This plate is the floor of a small quadcopter's body, with the arms bolted under it and the equipment on top. From the craft's centre (x right, y to the nose, mm), M3 standoffs stand at (±13, 65), (±8, 21.5), (±8, -39.5) and (±8, -86). M3 screws from below need a thread here at (±15, 21.5), (±15.25, 10.25) and (±15.25, -20.25). A transmitter takes M2 screws at (±10, -46.5) and (±10, -66.5). Two camera cheeks, 2 ±0.2 thick and 19 to 19.3 apart inside, set square-cornered feet into the plate from y = 72 to 77. Cable ties 2.5 wide pass down at (±7, -69.8) and (±7, -78.2). Arms stiffen the plate from y = -44 to 26; beyond that, crews may lift the loaded craft, 35 N, by its very end, at y = 81.5 in front. It works outdoors in dry weather; 3,000 are needed a year.

Everything here is a hole or slot in a flat sheet, so I rout it from phenolic laminate, which needs no tooling. The lift by the nose sets the thickness. Where the plate leaves the arms it is 26 mm wide; at 3 mm it carries 35 × 48.5 / 39 = 44 MPa, while 2 mm would carry 98 MPa, about all that the laminate bears.

The outline is 172 mm long and 40 mm wide, broad over the arms and narrow elsewhere. The six threads are press nuts in 4.2 mm holes, since laminate holds a cut thread poorly. The cheeks' slots are 2.4 × 5.2 mm, to take the thickest sheet. Their corners are dog-boned because a round cutter can't leave square ones, and a 0.3 mm chamfer on top leads the feet in. The tie slots are 3.6 × 1.8 mm. An oval opening, 12 × 9 mm, lies on the centre line at the cheeks' rear edge.

CAD program (CadQuery, mm):

```python
"""Lower plate."""

import math

import cadquery as cq

M3_HOLE = 3.2
M2_HOLE = 2.2
PRESS_NUT_HOLE = 4.2
LOWER_T = 3
CHEEK_T = 2
SHEET_TOLERANCE = 0.2  # each way, on the thickness of laminate as it is sold
NOSE_POST, FRONT_POST, REAR_POST, TAIL_POST = (13, 65), (8, 21.5), (8, -39.5), (8, -86)
ARM_BOLT = (15, 21.5)
CAMERA_Y = 74
CAMERA_BAY = 19.3  # between cheeks that stand in the middle of their slots; the thickest sheet still opens so far
TAB_SLOT_X, TAB_SLOT_W = (CAMERA_BAY + CHEEK_T) / 2, CHEEK_T + 2 * SHEET_TOLERANCE
FOOT_TAB = (-2, 3)
TAB_PLAY = 0.2
DOG_BONE_R = 0.8
DOG_BONE_IN = (0.35, 0.7)
LEAD_IN, LEAD_IN_R = 0.3, 1  # the chamfer round each slot's mouth, and its corners
STACK_Y = -5
STACK_PITCH = 30.5
VTX_Y = -56.5
VTX_PITCH = 20
DIPOLE_Y = -74
CRADLE_W = 6.6
DIPOLE_TIE_X, TIE_SLOT = 7, (3.6, 1.8)  # a cable tie passes through the two slots on each side


def outline(corners):
    """A closed wire through corners (x, y, radius), anticlockwise."""
    points = [cq.Vector(x, y, 0) for x, y, _ in corners]
    arcs = []
    for i, (_, _, r) in enumerate(corners):
        corner = points[i]
        back = (points[i - 1] - corner).normalized()
        ahead = (points[(i + 1) % len(points)] - corner).normalized()
        reach = r / math.tan(back.getAngle(ahead) / 2)
        arcs.append((corner + back * reach, corner + ahead * reach))

    wire = cq.Workplane("XY").moveTo(arcs[-1][1].x, arcs[-1][1].y)
    for start, end in arcs:
        wire = wire.lineTo(start.x, start.y).tangentArcPoint(end, relative=False)
    return wire.close()


def symmetric(right):
    """The corners of a right half, from its rear to its front, and their mirror images."""
    return right + [(-x, y, r) for x, y, r in reversed(right) if x]


def pairs(*places):
    return [(side * x, y) for x, y in places for side in (1, -1)]


def square(pitch, y=0):
    return pairs((pitch / 2, y + pitch / 2), (pitch / 2, y - pitch / 2))


def rounded_slots(places, width, length, radius):
    return cq.Sketch().push(places).rect(width, length).reset().vertices().fillet(radius)


POSTS = pairs(NOSE_POST, FRONT_POST, REAR_POST, TAIL_POST)
STACK_HOLES = square(STACK_PITCH, STACK_Y)


def slots_for(tab):
    """The middles and the length of the two slots that take this tab of each cheek."""
    return pairs((TAB_SLOT_X, CAMERA_Y + sum(tab) / 2)), tab[1] - tab[0] + TAB_PLAY


def dog_bones(tab):
    """The middles of the holes in the slots' corners, so that a tab's square corners go in."""
    places, length = slots_for(tab)
    dx, dy = TAB_SLOT_W / 2 - DOG_BONE_IN[0], length / 2 - DOG_BONE_IN[1]
    return [(x + i * dx, y + j * dy) for x, y in places for i in (1, -1) for j in (1, -1)]


def slot_mouths(tab, z):
    """The slots' lead-ins, down from a plate's face at z."""
    places, length = slots_for(tab)
    mouths = rounded_slots(places, TAB_SLOT_W + 2 * LEAD_IN, length + 2 * LEAD_IN, LEAD_IN_R)
    return cq.Workplane("XY", origin=(0, 0, z)).placeSketch(mouths).extrude(-2 * LEAD_IN, taper=45)


NOSE = [(16.8, 68.5, 6), (13.5, 81.5, 3), (7.5, 81.5, 2), (4, 78.5, 3)]
TAIL = [(3.5, -88, 2), (5.5, -90.5, 2), (12, -90.5, 4)]

right = TAIL + [(12, -80, 5), (10, -72, 4), (14.5, -69.5, 2.5), (14.5, -36, 8), (20, -25, 5), (20, -16, 4), (16, -12, 3), (16, 2, 3), (20, 6, 4), (20, 25, 4),
                (13, 33, 6), (13, 57.5, 8), (16.8, 62, 5)] + NOSE
tab_places, tab_length = slots_for(FOOT_TAB)

# for the cable ties
tie_y = (CRADLE_W + TIE_SLOT[1]) / 2
tie_places = pairs((DIPOLE_TIE_X, DIPOLE_Y + tie_y), (DIPOLE_TIE_X, DIPOLE_Y - tie_y))
tie_slots = cq.Workplane("XY").placeSketch(rounded_slots(tie_places, *TIE_SLOT, 0.8)).extrude(LOWER_T)

plate = (
    outline(symmetric(right))
    .extrude(LOWER_T)
    .cut(tie_slots)
    .faces(">Z")
    .workplane(origin=(0, 0, 0))
    .pushPoints(tab_places)
    .rect(TAB_SLOT_W, tab_length)
    .cutBlind(-LOWER_T)
    .pushPoints(dog_bones(FOOT_TAB))
    .hole(2 * DOG_BONE_R)
    .cut(slot_mouths(FOOT_TAB, LOWER_T))
    .pushPoints([(0, CAMERA_Y - 6)])
    .slot2D(12, 9, 90)
    .cutBlind(-LOWER_T)
    .pushPoints(POSTS)
    .hole(M3_HOLE)
    .pushPoints(STACK_HOLES + pairs(ARM_BOLT))
    .hole(PRESS_NUT_HOLE)
    .pushPoints(square(VTX_PITCH, VTX_Y))
    .hole(M2_HOLE)
)

result = plate
```
